The back of a prosthetic ring finger's outer half needs a removable cover. x runs from the middle joint's hinge to the tip, z to the back of the finger.

- Clamps a flexible joint strip, 14.6 wide, top z 0.6, ending at x 11. The strip carries 20 N. Ribs under it, 2 deep, sit in the finger's grooves and take this pull.
- Rests ahead of the strip, from x 11.15, on the finger's own flat face, also at z 0.6.
- Fixed to a boss at x 14, 4.6 across, top z 4.5, bored for a 2 × 8 screw.
- Clears a spring 2.9 across, running back from x 5.5, z 4.3, and its cheeks, 5.8 wide, to z 5.6.
- Clears two screw heads, 4.2 across, top z 3.4, at x 18.8 and 26.
- Ends at the fingertip's lip, x 29.65, about 4.5 high. The finger is 15 wide at the hinge and 14.2 at x 24.
- The inner half's cover ends at the hinge. Its opening is a half ellipse, 6.8 to each side and 8.6 high.
- The joint bends 0 to 90° and rests at 15°, where no gap may show.
- 150 a year.

The joint rests at 15°, so a plain end face would leave a wedge-shaped gap. I give the cover a hood, 0.9 thick, that slides under its neighbour with 0.2 to spare. It is curved about the hinge and reaches 22° behind it. Bends beyond 22° do open a gap; a hood for the full 90° would run into the spring that crosses the joint.

The hood's lower edge comes down to z 0.8, close over the strip. A hood that stopped at z 2.5 would leave a slit open on each side at rest, 1.9 high and up to 0.8 wide. Only the room to run free stays above the strip: 0.2 at rest, and 0.14 under the hood's rear edge when the finger is straight.

The material is PETG, printed lying on the rim, so the layers run along the thin hood and the support stays inside.

The rim lies on both sides of the joint strip and keeps its ribs down in their grooves. Ahead of the strip it rests on the finger's flat face. Inside is an oval tunnel that tapers toward the tip and clears the spring, its cheeks and the two screw heads. One post comes down to z 4.7, which is 0.2 above the boss, so the screw's pull goes through the rim to the finger's flat face before the post touches. The countersunk head lies just below the surface.

CAD program (build123d, mm):

```python
"""Ring finger far cover."""

import math
from bisect import bisect
from collections import namedtuple
from functools import cache
from itertools import accumulate
from build123d import *

ADD, CUT, KEEP = Mode.ADD, Mode.SUBTRACT, Mode.INTERSECT
PLAY = 0.2  # between printed pieces
SHORT_SCREW = (2, 8)
HEAD_RATIO = 1.9
Kind = namedtuple("Kind", "near far high low deep tendons flex")
RING = Kind(37, 36, 13.5, 9.6, 12.4, (0,), 15)
MID_HALF = 7.8
FAR_HALF = 7.5
TIP_HALF = 6.6
TIP_LENGTH = 6.5
SEAM = 0.05
LIGAMENT = 1.2
FACE = LIGAMENT / 2
FINGER_WALL, HOOD_WALL, HOOD_ANGLE = 1, 0.9, 22
BOSS_D = 4.6
FAR_BOSS_Z = 4.5
FAR_SCREW_X = 14


def section(x, y0, y1, z0, z1, n, mid):
    """The outline across X at x: y0 to y1 wide at height mid, z0 to z1 high. n, above and below: 2 an ellipse, 4 nearly square."""
    y, half, edges = (y0 + y1) / 2, (y1 - y0) / 2, []
    for high, power in zip((z1 - mid, z0 - mid), n):
        turns = [k * math.pi / 400 for k in range(401)]
        rise = [abs(math.sin(t)) ** (2 / power) if 0 < k < 400 else 0 for k, t in enumerate(turns)]
        fine = [Vector(x, y + half * math.copysign(abs(math.cos(t)) ** (2 / power), math.cos(t)), mid + high * r) for t, r in zip(turns, rise)]
        run = [0, *accumulate((b - a).length for a, b in zip(fine, fine[1:]))]
        spots = [(bisect(run, s := run[-1] * k / 12) - 1, s) for k in range(1, 12)]
        points = [fine[0], *(fine[i] + (fine[i + 1] - fine[i]) * ((s - run[i]) / (run[i + 1] - run[i])) for i, s in spots), fine[-1]]
        ways = [Vector(0, 0, way * high).normalized() * (run[-1] / 12) for way in (1, -1)]
        edges.append(Edge.make_spline(points, ways, parameters=list(range(13)), scale=False))
    return Wire(edges)


def even(rows, count):
    """Rows at even steps, on curves that pass through the given ones and never overshoot them."""
    flat = [(*r[:5], *(r[5] if isinstance(r[5], tuple) else (r[5], r[5])), r[6]) for r in rows]
    steps = [math.hypot(b[0] - a[0], max(abs(v - u) for u, v in zip(a[1:5], b[1:5]))) for a, b in zip(flat, flat[1:])]
    rates = [[(v - u) / h for u, v in zip(a, b)] for a, b, h in zip(flat, flat[1:], steps)]
    slopes = [rates[0], *([2 * p * q / (p + q) if p * q > 0 else 0 for p, q in zip(a, b)] for a, b in zip(rates, rates[1:])), rates[-1]]
    out = []
    for i in range(count):
        s, k = i * sum(steps) / (count - 1), 0
        while k < len(steps) - 1 and s > steps[k]:
            s, k = s - steps[k], k + 1
        t, h = s / steps[k], steps[k]
        r = [(1 + 2 * t) * (1 - t) ** 2 * a + t * (1 - t) ** 2 * h * p + t * t * (3 - 2 * t) * b + t * t * (t - 1) * h * q for a, b, p, q in zip(flat[k], flat[k + 1], slopes[k], slopes[k + 1])]
        out.append((*r[:5], (r[5], r[6]), r[7]))
    return out


def body(rows, wall=0, dome=0, count=12):
    """A smooth solid along X through the rows, wall further in than they say; dome rounds its far end over that depth."""
    if dome:
        x, y0, y1, z0, z1, n, mid = rows[-1]
        y = (y0 + y1) / 2
        rows = rows[:-1] + [(x - dome * (1 - math.sqrt(1 - f * f)), y + (y0 - y) * f, y + (y1 - y) * f, mid + (z0 - mid) * f, mid + (z1 - mid) * f, n, mid) for f in (1, 0.97, 0.9, 0.8, 0.65, 0.5, 0.3, 0.15)]
    rows = even(rows, 22 if dome else count)
    pairs = [(rows[max(k - 1, 0)], rows[min(k + 1, len(rows) - 1)]) for k in range(len(rows))]
    inset = [(r[0], *(r[i] + wall * math.hypot(1, (b[i] - a[i]) / (b[0] - a[0])) * (1 if i % 2 else -1) for i in range(1, 5)), *r[5:]) for r, (a, b) in zip(rows, pairs)]
    return Solid.make_loft([section(*r) for r in inset])


def value_at(table, x, column=1):
    """The table's value at x, on the straight line between its two nearest rows."""
    rows = sorted(table)
    k = min(max(bisect([r[0] for r in rows], x), 1), len(rows) - 1)
    a, b = rows[k - 1], rows[k]
    return a[column] + (b[column] - a[column]) * (x - a[0]) / (b[0] - a[0])


def block(x0, x1, y0, y1, z0, z1, mode=ADD):
    with Locations(((x0 + x1) / 2, (y0 + y1) / 2, (z0 + z1) / 2)):
        Box(abs(x1 - x0), abs(y1 - y0), abs(z1 - z0), mode=mode)


def rod(a, b, d, mode=ADD):
    a, b = Vector(a), Vector(b)
    with Locations(Plane((a + b) / 2, z_dir=b - a)):
        Cylinder(d / 2, (b - a).length, mode=mode)


def post(x, y, z0, z1, d, mode=ADD):
    rod((x, y, z0), (x, y, z1), d, mode)


def turned(points, axis=Axis.Z):
    """A profile revolved: points are (r, z) about Z, or (x, r) about X."""
    with BuildPart() as solid:
        with BuildSketch(Plane.XZ):
            Polygon(*points, align=None)
        revolve(axis=axis)
    return solid.part


@cache
def screw_seat(d, depth, above=2):
    """The hole for a countersunk screw whose head's top lies at z = 0."""
    head, shank = HEAD_RATIO * d / 2 + 0.1, d / 2 + 0.15
    return turned([(0, above), (head, above), (head, -0.1), (shank, shank - head - 0.1), (shank, -depth), (0, -depth)])


def hood_height(kind):
    return kind.low - FINGER_WALL - PLAY


def far_rows(kind):
    top, deep, n = hood_height(kind) + 0.2, kind.deep - 1.5, (2.4, 2.5)
    return [
        (-1, -FAR_HALF, FAR_HALF, -8, top, n, 0),
        (11, -FAR_HALF, FAR_HALF, -deep, top - 0.7, n, 0),
        (18, -7.3, 7.3, 0.9 - deep, top - 1.5, n, 0),
        (kind.far - 12, -7.1, 7.1, 0.3 - deep, 5.9, n, -0.2),
        (kind.far, -TIP_HALF, TIP_HALF, 1.4 - deep, 4.3, n, -1.5),
    ]


def far_screw(kind):
    return Pos(FAR_SCREW_X, 0, value_at(far_rows(kind), FAR_SCREW_X, 4) - 0.4)


@cache
def far_skin(kind):
    return body(far_rows(kind), dome=TIP_LENGTH - 1)


def tunnel(x0, half0, high0, x1, half1, high1):
    """The room inside a finger's cover."""
    with BuildPart() as room:
        with BuildSketch(Plane.YZ.offset(x0)):
            Ellipse(half0, high0)
        with BuildSketch(Plane.YZ.offset(x1)):
            Ellipse(half1, high1)
        loft(ruled=True)
    return room.part


kind = RING

end, half, high = kind.far - TIP_LENGTH, MID_HALF - FINGER_WALL - PLAY, hood_height(kind)
with BuildPart() as hood:  # slides under the near cover, and shuts the bent joint's gap down to the strip, up to 22 degrees
    with BuildSketch(Plane.YZ):
        Ellipse(half, high)
        Ellipse(half - HOOD_WALL, high - HOOD_WALL, mode=CUT)
        with Locations((0, FACE + PLAY)):  # runs free of the strip
            Rectangle(20, 20, align=(Align.CENTER, Align.MIN), mode=KEEP)
    revolve(axis=Axis((0, 0, 0), (0, -1, 0)), revolution_arc=HOOD_ANGLE + 6)
with BuildPart() as room:
    add(tunnel(-1, half - HOOD_WALL - 0.15, high - HOOD_WALL - 0.05, end + 1, 4.6, 3.7))
    post(FAR_SCREW_X, 0, FAR_BOSS_Z + PLAY, 20, BOSS_D + 0.6, CUT)
with BuildPart() as cover:
    add(far_skin(kind))
    block(SEAM, end, -20, 20, FACE, 20, KEEP)
    add(room.part, mode=CUT)
    with Locations(Rot(0, 6, 0)):
        add(hood.part)
    with Locations(far_screw(kind)):
        add(screw_seat(SHORT_SCREW[0], 6), mode=CUT)

result = cover.part
```
